This is the tilting knuckle of a painting robot's wrist. Datum: where the tilt axis z crosses the tool axis x.

- Tilt reducer: output face at z = −26, 56 mm across, eight M5 threads on a 30 mm circle.
- Two bearing cartridges, along +z and −x: 40 mm bodies, 60 mm flanges seated 32 mm from the datum, four M3 on 52 mm.
- Tool reducer: seat at x = 65, 38 mm pilot, six M4 on 65 mm.
- Rear cap: seat at x = −66, 72 mm square, M4 at (±29, ±29).

Two mitre gears, 27 mm across, mesh at the datum in grease, which must be filled and drained without dismantling.

The knuckle tilts ±135° between prongs 84 mm apart, whose root is 86 mm behind the datum. Peak torques are 67 N m in tilt and 30 N m at the tool; the tool weighs 10 kg. 300 a year.

Four seats have to meet round one gear room, so a single casting bored from four sides keeps both axes true. It is A356, sand cast round a T-shaped core.

The body is 80 mm wide, 2 mm clear of each prong. Its middle is round, 100 mm across. Its furthest corner, √(65² + 42²) = 77 mm from the tilt axis, passes the root at 86.

The tilt reducer sits in a recess 14 mm deep against a 6 mm web. Its eight screws go in from inside, through the opposite cartridge's 40 mm bore. At the peak each holds 67 / (8 × 0.015) = 560 N by friction.

The cartridge flanges sink into 61 mm recesses. Behind the tool reducer a chamber 58 mm across is cored out, which avoids a thick lump and leaves 11 mm to the sides and at least 5.5 mm to every seat. Two M8 grease ports with spot faces open between the prongs. Slots of 5 mm mark zero on both axes.

The model, in build123d:

```python
"""J6 housing."""

import math
from functools import cache
from typing import NamedTuple
from build123d import *

X, Y, Z = Vector(1, 0, 0), Vector(0, 1, 0), Vector(0, 0, 1)
DRAFT = 1
STOCK = 2  # on the machined faces of castings
LEAD_IN = 0.5
GASKET_GAP = 0.8
PITCH = {3: 0.5, 4: 0.7, 5: 0.8, 6: 1, 8: 1.25, 10: 1.5, 12: 1.75, 32: 1.5}
TAP_DRILL = {3: 2.5, 4: 3.3, 5: 4.2, 6: 5, 8: 6.8, 10: 8.5, 32: 30.5}
CLEARANCE = {3: 3.4, 4: 4.5, 5: 5.5, 6: 6.6, 8: 9, 10: 11, 12: 13.5}
COUNTERBORE = {3: 6.5, 4: 8, 5: 10, 6: 11, 8: 15, 10: 18, 12: 20}
WASHER = {5: (5.3, 10, 1), 8: (8.4, 16, 1.6), 10: (10.5, 20, 2)}  # ISO 7089: bore, across, thick
DRILL_POINT = 140
PLUG_M = 8
PLUG_SEAT = (14, 1.5)
MARK_WIDTH, MARK_DEPTH = 5, 2  # each axis has a pair of zero marks; a 5 mm gauge key enters both at zero


class Holes(NamedTuple):
    """Like holes: their mouths, the way out of the metal, and "drill", "tap", "ream", "sink" (flat floor) or "seat" (bored, with a lead-in)."""
    at: list
    out: Vector
    d: float
    depth: float
    kind: str = "drill"
    fine: float = 0  # a thread's pitch, if it isn't the coarse one

    @property
    def drilled(self):
        return self.depth + {"tap": 1.5 * PITCH.get(self.d, 0) + 0.3, "ream": 1}.get(self.kind, 0)

    @property
    def drill_d(self):
        if self.kind == "tap":
            return self.d - self.fine if self.fine else TAP_DRILL[self.d]
        return self.d - 0.2 * (self.kind == "ream")


class Screws(NamedTuple):
    """Like screws: where their heads bear, the way they come out, and how much they clamp before the thread."""
    at: list
    out: Vector
    m: int
    length: int
    grip: float
    standard: str = "ISO4762"
    recess: tuple = ()  # for the head: high, and across if it is not the standard counterbore
    washer: bool = False  # it lies under the head, and is part of the grip

    def clear(self):
        return Holes(self.at, self.out, CLEARANCE[self.m], self.grip + 0.6)

    def sink(self):
        height, d, *_ = *self.recess, WASHER[self.m][1] + 0.5 if self.washer else COUNTERBORE[self.m]
        return Holes([p + self.out * height for p in self.at], self.out, d, height + (WASHER[self.m][2] if self.washer else 0), "sink")

    def thread(self, through=None):
        depth = through + 2.2 * PITCH[self.m] if through else self.length - self.grip + 1.6 * PITCH[self.m]
        return Holes([p - self.out * self.grip for p in self.at], self.out, self.m, round(depth, 1), "tap")


class Slot(NamedTuple):
    """A milled slot: the centre of its round end, the way out of the metal, and the way in which it runs out."""
    at: Vector
    out: Vector
    along: Vector
    length: float
    depth: float = MARK_DEPTH
    width: float = MARK_WIDTH


def polar(r, angle):
    return r * math.cos(math.radians(angle)), r * math.sin(math.radians(angle))


def ring(count, circle, first=0, about=(0, 0)):
    return [(about[0] + u, about[1] + v) for u, v in (polar(circle / 2, first + 360 * k / count) for k in range(count))]


def corners(u, v, about=(0, 0)):
    return [(about[0] + a * u, about[1] + b * v) for a, b in ((1, 1), (-1, 1), (-1, -1), (1, -1))]


def on_x(x, spots):
    return [Vector(x, y, z) for y, z in spots]


def on_z(z, spots):
    return [Vector(x, y, z) for x, y in spots]


def seat(mouth, out, d, depth, kind="seat"):
    return Holes([Vector(mouth)], out, d, depth, kind)


def spot_faces(holes, depth=PLUG_SEAT[1] + 1):
    return Holes([p + holes.out * depth for p in holes.at], holes.out, PLUG_SEAT[0], depth, "sink")


def radial_slot(centre, out, angle, r0, r1, *size):
    """In a face that is square to z, or to x; the angle counts from x, or from y."""
    along = Vector(0, *polar(1, angle)) if out.X else Vector(*polar(1, angle))
    return Slot(Vector(centre) + along * r0, out, along, r1 - r0, *size)


def moved(holes, place):
    """The same holes or screws, seen from another frame."""
    turn = Location((0, 0, 0), place.orientation)
    return holes._replace(at=[(place * Pos(p)).position for p in holes.at], out=(turn * Pos(holes.out)).position)


ALONG_X = Plane.YZ.location  # lays a piece's own z along a link's x


class Reducer(NamedTuple):
    """Its flange bears on z = 0, with the screw heads toward +z. Sizes are (across, long)."""
    name: str
    ratio: float
    pilot: tuple
    flange: tuple
    nose: tuple
    output: tuple  # across, inner end, face
    bore: float
    case_screws: tuple  # count, circle, thread
    output_screws: tuple  # count, circle, thread, tapped depth
    grams: tuple  # case, output, input
    first_screw: float = 0.5  # of the case, in pitches from x

    def case_spots(self, about=(0, 0)):
        return ring(*self.case_screws[:2], 360 * self.first_screw / self.case_screws[0], about)

    def output_spots(self, about=(0, 0)):
        return ring(*self.output_screws[:2], 180 / self.output_screws[0], about)


J5_GEAR = Reducer("strain wave reducer size 20, 33 N m", 50, (72, 6), (90, 6), (90, 0), (56, 2, -22), 14, (8, 82, 3), (8, 30, 5, 10), (400, 420, 30))
J6_GEAR = Reducer("strain wave reducer size 14, 10 N m", 80, (38, 3), (73, 7), (56, 16), (31, 3, 27), 14, (6, 65, 4), (6, 23, 4, 9), (370, 135, 15))
GLAND_M = 32
FORK_SIDE = 54
J5_FLANGE = 6 - FORK_SIDE
J5_OUTPUT = J5_FLANGE - J5_GEAR.output[2]
HAND_SIDE, HAND_R, HAND_FRONT, HAND_REAR, HAND_ROOM = 40, 50, (65, 42), (-66, 36), (24, -17, 20, 34)
HAND_CHAMBER = (29, 34, 50)  # cored out behind J6's reducer: radius, from, to; it leaves 5.5 mm or more to every seat
CARTRIDGE_FLANGE = (60, 32, 37)
CARTRIDGE_D = 40
CARTRIDGE_SCREWS = Screws(on_z(CARTRIDGE_FLANGE[2], ring(4, 52, 45)), Z, 3, 10, CARTRIDGE_FLANGE[2] - CARTRIDGE_FLANGE[1])
REAR_CARTRIDGE = Plane((0, 0, 0), x_dir=Z, z_dir=-X).location
J5_OUTPUT_SCREWS = Screws(on_z(J5_OUTPUT + 6, J5_GEAR.output_spots()), Z, 5, 14, 6)
J6_CASE_SCREWS = Screws(on_x(HAND_FRONT[0] + J6_GEAR.flange[1], J6_GEAR.case_spots()), X, 4, 14, J6_GEAR.flange[1])
HAND_CAP_PLATE = (72, 6)
HAND_CAP_SCREWS = Screws(on_z(HAND_CAP_PLATE[1] - 1, corners(29, 29)), Z, 4, 12, HAND_CAP_PLATE[1] - 1 + GASKET_GAP, recess=(2,))
HAND_CAP_AT = REAR_CARTRIDGE * Pos(0, 0, GASKET_GAP - HAND_REAR[0])
HAND_PORTS = [Holes([Vector(x, y, 0)], Y, PLUG_M, depth, "tap") for x, y, depth in ((-12, 44.5, 27), (24, 40.5, 28))]
HAND_PORT_SEATS = [spot_faces(holes, 7) for holes in HAND_PORTS]
HAND_MARKS = {"J5": radial_slot((0, 0, HAND_SIDE), Z, -90, 43, 54), "J6": radial_slot((HAND_FRONT[0], 0, 0), X, 180, 39, 46)}
HAND_SEATS = {"J5 output": seat((0, 0, -HAND_SIDE), -Z, J5_GEAR.output[0], HAND_SIDE + J5_OUTPUT),
              "screw face": seat((0, 0, HAND_ROOM[1] + 1), Z, CARTRIDGE_D - 1, 4, "sink"),
              "side flange": seat((0, 0, HAND_SIDE), Z, CARTRIDGE_FLANGE[0] + 1, HAND_SIDE - CARTRIDGE_FLANGE[1], "sink"),
              "side": seat((0, 0, CARTRIDGE_FLANGE[1]), Z, CARTRIDGE_D, 13),
              "rear flange": seat((HAND_REAR[0], 0, 0), -X, CARTRIDGE_FLANGE[0] + 1, -HAND_REAR[0] - CARTRIDGE_FLANGE[1], "sink"),
              "rear": seat((-CARTRIDGE_FLANGE[1], 0, 0), -X, CARTRIDGE_D, 20),
              "J6 case": seat((HAND_FRONT[0], 0, 0), X, J6_GEAR.pilot[0], 6)}


def outline(points, radius=0):
    """A sketch through corners (u, v) or (u, v, radius)."""
    with BuildSketch() as sketch:
        with BuildLine():
            Polyline(*[p[:2] for p in points], close=True)
        make_face()
        for u, v, *own in points:
            if r := (own[0] if own else radius):
                fillet(sketch.vertices().sort_by_distance((u, v, 0))[0], r)
    face = sketch.face()
    return face if face.normal_at().Z > 0 else -face


def rectangle(u0, u1, v0, v1, radius=0):
    return outline([(u0, v0), (u1, v0), (u1, v1), (u0, v1)], radius)


def slot_outline(length, width, at=(0, 0)):
    with BuildSketch() as sketch:
        with Locations(at):
            SlotOverall(length, width)
    return sketch.face()


def turned(outside, inside=None):
    """A solid of revolution about z between two lines of (radius, z); solid to the axis if there is no inside."""
    back = inside[::-1] if inside else [(0, outside[-1][1]), (0, outside[0][1])]
    points = [p for k, p in enumerate(outside + back) if p != (outside + back)[k - 1]]
    with BuildPart() as solid:
        revolve(Plane.XZ * outline(points), Axis.Z)
    return solid.part


def prism(face, z0, z1):
    return Solid.extrude(Pos(0, 0, z0) * face, Z * (z1 - z0))


def drafted(face, parting, *ends, draft=DRAFT):
    """An outline drawn with draft from the parting plane to one or two levels."""
    with BuildPart() as solid:
        for end in ends:
            extrude(Pos(0, 0, parting) * (face if end > parting else -face), abs(end - parting), taper=draft)
    return solid.part


def trim(*planes):
    """Cuts away what lies outside planes given as (point, normal)."""
    for point, normal in planes:
        split(bisect_by=Plane(point, z_dir=normal), keep=Keep.BOTTOM)


def cut(*groups, place=Location()):
    """Takes holes and seats out of the piece that is being built."""
    tools = []
    for holes in groups:
        r, core = holes.d / 2, holes.drill_d / 2
        line = {"seat": [(r + LEAD_IN, 0), (r, -LEAD_IN)]}.get(holes.kind, [(r, 0)]) + [(r, -holes.depth)]
        if holes.kind in ("drill", "tap", "ream") and holes.d < GLAND_M:
            line += [(core, -holes.depth), (core, -holes.drilled), (0, -holes.drilled - core / math.tan(math.radians(DRILL_POINT / 2)))]
        tool = turned([(line[0][0], 0.5 * (holes.kind != "sink")), *line])
        tools += [place * Plane(p, z_dir=holes.out).location * tool for p in holes.at]
    add(tools, mode=Mode.SUBTRACT)


def cut_slots(*slots):
    """Takes slots out of the piece that is being built."""
    add([Plane(s.at, x_dir=s.along, z_dir=s.out) * prism(slot_outline(s.length + s.width, s.width, (s.length / 2, 0)), -s.depth, 0.5) for s in slots], mode=Mode.SUBTRACT)


@cache
def hand_outside():
    with BuildSketch() as side:
        Circle(HAND_R)
        add([rectangle(0, HAND_FRONT[0] + STOCK + 1, -HAND_FRONT[1], HAND_FRONT[1]), rectangle(HAND_REAR[0] - STOCK - 1, 0, -HAND_REAR[1], HAND_REAR[1])])
        fillet([v for v in side.vertices() if abs(v.X) < HAND_R and abs(v.Y) > 1], 6)
    return drafted(side.face(), 0, -HAND_SIDE - STOCK, HAND_SIDE + STOCK)


@cache
def hand_room():
    (r, low, high, way), (wide, start, end) = HAND_ROOM, HAND_CHAMBER
    flange = CARTRIDGE_FLANGE[0] / 2 - STOCK
    with BuildPart() as room:
        add(turned([(r, low), (r, high), (way / 2, high), (way / 2, HAND_SIDE + 10)]))
        add(ALONG_X * turned([(flange, HAND_REAR[0] - 10), (flange, -CARTRIDGE_FLANGE[1] - STOCK), (way / 2 - 1, -CARTRIDGE_FLANGE[1] - STOCK),
                              (way / 2 - 1, start - 1), (wide, start, 5), (wide, end, 5), (way / 2 - 1, end + 1), (way / 2 - 1, HAND_FRONT[0] + 10)]))
    return room.part


with BuildPart() as housing:
    add(hand_outside())
    add(hand_room(), mode=Mode.SUBTRACT)
    trim(((0, 0, HAND_SIDE), Z), ((0, 0, -HAND_SIDE), -Z), ((HAND_FRONT[0], 0, 0), X), ((HAND_REAR[0], 0, 0), -X))
    cut(*HAND_SEATS.values(), *HAND_PORT_SEATS)
    cut(J5_OUTPUT_SCREWS.clear(), CARTRIDGE_SCREWS.thread(), moved(CARTRIDGE_SCREWS.thread(), REAR_CARTRIDGE), moved(HAND_CAP_SCREWS.thread(), HAND_CAP_AT), J6_CASE_SCREWS.thread(), *HAND_PORTS)
    cut_slots(*HAND_MARKS.values())

result = housing.part
```
